In a drone's battery socket housing a bar takes the current of one negative contact, up to 250 A at 75.6 V, to two cable lugs. With the contact's M6 screw as origin and z up, the lugs' M6 screws are at x 3, z -16 and -31, an M3 screw into the housing is at x -6, z -23.5, and a 3 A fuse's ring tongue is screwed on from behind with M3 at x -0.3, z -10.7. Insulating ribs part it from the positive bar at x -12.3 and z -39; the housing's other side has the same layout mirrored, and 4,000 bars a year must cover both sides, in damp air up to 50 °C.

A flat copper plate does the whole job: 22.5 x 46 mm and 6 mm thick, with its edges about 1 mm clear of the ribs. The narrowest section is beside the contact's 6.6 mm hole, (22.5 - 6.6) x 6 = 95 mm². That is 2.6 A/mm² at 250 A, which keeps the bar cool next to plastic.

The thickness also gives the lugs' M6 threads a full diameter of depth in soft copper, so no nuts have to be held behind the bar. The fuse has its own M3 thread.

Every hole goes right through, so the bar can be turned over to serve the mirrored side, and one part covers both.

A laser-cut outline needs no tool of its own. The holes are drilled and tapped in a jig, and the bar is tinned, because bare copper would tarnish under the lugs in damp air.

The model, in CadQuery:

```python
"""Minus bar, lying on its back: the contact's screw is at x 24, y 60, and the brief's z runs along y here."""

import cadquery as cq

sheet_corner = 3  # radius at the corners of laser-cut pieces
bar_thickness = 6
lug_x = 27
minus_lugs = (29, 44)
contact_pitch, contact_screw_z = 24, 60
minus_fixing = (18, 36.5)
CLEARANCE = {3: 3.4, 4: 4.5, 5: 5.5, 6: 6.6}

fuse_taps = ((4.5, 49.3), (23.7, 49.3))
bar_top = contact_screw_z + 8
x0, x1, y0, y1 = 12.5, 35, 22, bar_top

bar = (
    cq.Workplane("XY")
    .box(x1 - x0, y1 - y0, bar_thickness, centered=False)
    .translate((x0, y0, 0))
    .edges("|Z")
    .fillet(sheet_corner)
)

result = (
    bar.faces(">Z")
    .workplane(origin=(0, 0, 0))
    .pushPoints([(lug_x, z) for z in minus_lugs])
    .hole(6)
    .pushPoints([minus_fixing])
    .hole(CLEARANCE[3])
    .pushPoints([(contact_pitch, contact_screw_z)])
    .hole(CLEARANCE[6])
    .pushPoints([fuse_taps[1]])
    .hole(3)
)
```
